- One of two parallel plates that form the lower leg of a walking robot. They hold the knee's servo and end in the foot.
- Datum: knee axis, x outward, z up, mm.
- Servo: case 20 × 40, upright, centred at (0, 10), passing through both plates. Tabs with four Ø4.2 holes on 10 × 48; their gussets face away from the plates. Its Ø2.8 lead leaves at the lower end, to z −12.4, and must pass through with the case.
- Between the plates lie 3.2 thick spacers, above z 38.5 and below z −18. Three 4-40 screws clamp the stack.
- Rubber foot: pushed on from below, mouth at z −82, socket 29 deep and 6.7 wide.
- A thigh spacer, 4.8 across flats, crosses at (−27.5, −9) with the knee square. Folding the knee 60° carries it to (−6, −28). A second one crosses at (−42.5, 9); stretching the knee 60° carries that to (−13.5, 41).
- Load: 27 N up at the foot, with the shin up to 26° off plumb.
- 2,400 a year, indoors.

Both plates can be the same flat part, laser-cut from 3.175 mm polycarbonate, with the servo held in a window.

The window is 20.6 × 40.6 mm with 4.2 mm of sheet at each side. It has the same 3.2 mm wide end slots as the hip's window. No gusset passes here, but the lower slot runs on to z −16.4 so that the lead goes through with the case.

Below the knee, the inner edge is cut back to x −2.4 where the thigh spacer arrives at full fold. The neck there is still 15 mm wide. The middle screw moves to x 5 to keep away from this relief; the others sit at (0, 45) and (0, −75). Above the servo both edges taper in, which clears the second thigh spacer by about 1 mm at full stretch.

The plate tapers to a prong, 7.5 mm wide, with two barbs 0.8 mm deep that grip the foot; a third taper above them ends at the shoulder, without a catch. At the first waist, 5.9 mm wide, the three-layer stack sees 27 × sin 26° × 19 = 225 N mm, about 4 MPa.

CAD program (OpenSCAD, mm):

```openscad
// Shin plate, drawn flat: origin on the knee axis, x outward, y up the shin (the brief's z), z through the sheet.

$fn = 96;

INCH = 25.4;
SHEET = INCH / 8; // polycarbonate
SCREW_HOLE = 3.1;
RIVET_HOLE = 4.2;
SERVO_L = 40;
SERVO_W = 20;
SERVO_MID = 10; // from the shaft to the middle of the case
MOUNT_L = 48; // standard servo mounting holes
MOUNT_W = 10;
WINDOW_PLAY = 0.6;
NOTCH_W = 3.2;
GROMMET_TIP = SERVO_L / 2 - SERVO_MID + 2.4;
TIBIA = 118;
FOOT_D = 14;
FOOT_L = 36;
ANKLE = FOOT_L - TIBIA;
TOE = FOOT_D / 2 - TIBIA;
PRONG_W = 7.5;
BARB = 0.8; // tapers on the prong, inside the foot; the top one ends at the shoulder, without a catch
BARBS = 3;
SHIN_EDGE = [[4.5, 52], [14.5, 30], [14.5, -14], [5.5, ANKLE]];
SHIN_RELIEF = [[-11, -39], [-2.4, -31], [-2.4, -25.5], [-11, -20]]; // clears the lower standoff as the knee folds
SHIN_SCREWS = [[0, 45], [5, -24], [0, -75]];
LEAD_NOTCH = 4; // beyond the grommet, so that the knee servo's lead passes the window with it
EPS = 0.01;

function unit(v) = v / norm(v);

// Points of an arc of radius r that rounds corner p between its neighbours a and b.
function rounded(a, p, b, r) =
    r == 0 ? [p] :
    let (
        u = unit(a - p),
        v = unit(b - p),
        angle = acos(u * v),
        centre = p + unit(u + v) * r / sin(angle / 2),
        start = p + u * r / tan(angle / 2) - centre,
        from = atan2(start.y, start.x),
        sweep = (180 - angle) * sign(u.y * v.x - u.x * v.y),
        steps = max(4, ceil($fn * abs(sweep) / 360))
    )
    [for (i = [0:steps]) centre + r * [cos(from + sweep * i / steps), sin(from + sweep * i / steps)]];

function corner_radius(y) = y > 0 ? 6 : y > ANKLE + 1 ? 4 : y < TOE + 1 ? 1 : 0;

// Slot along y, centred, with its overall length.
module slot(length, width) {
    hull()
        for (s = [-1, 1])
            translate([0, s * (length - width) / 2])
                circle(d = width);
}

// Takes a standard servo lengthwise along y; the notches pass its gussets in the hip's window, but none here.
module servo_mount() {
    square([SERVO_W + WINDOW_PLAY, SERVO_L + WINDOW_PLAY], center = true);
    slot(SERVO_L + WINDOW_PLAY + 2 * NOTCH_W, NOTCH_W);
    for (x = [-1, 1], y = [-1, 1])
        translate([x * MOUNT_W / 2, y * MOUNT_L / 2])
            circle(d = RIVET_HOLE);
}

module shin_outline() {
    barb_l = (ANKLE - TOE) / BARBS;
    outer = concat(SHIN_EDGE, [
        for (k = [0:BARBS - 1])
            each [[PRONG_W / 2, ANKLE - k * barb_l], [PRONG_W / 2 - BARB, ANKLE - (k + 1) * barb_l]]
    ]);
    inner = [for (i = [len(outer) - 1:-1:0]) [-outer[i].x, outer[i].y]];
    points = concat(
        outer,
        [for (i = [0:2 * BARBS]) inner[i]],
        SHIN_RELIEF,
        [for (i = [2 * BARBS + 1:len(inner) - 1]) inner[i]]
    );
    n = len(points);

    difference() {
        polygon([
            for (i = [0:n - 1])
                each rounded(points[(i + n - 1) % n], points[i], points[(i + 1) % n], corner_radius(points[i].y))
        ]);
        for (p = SHIN_SCREWS)
            translate(p)
                circle(d = SCREW_HOLE);
    }
}

module plate() {
    difference() {
        linear_extrude(SHEET)
            shin_outline();
        translate([0, 0, -EPS])
            linear_extrude(SHEET + 2 * EPS) {
                translate([0, SERVO_MID])
                    servo_mount();
                slot(2 * (GROMMET_TIP + LEAD_NOTCH), NOTCH_W);
            }
    }
}

plate();
```
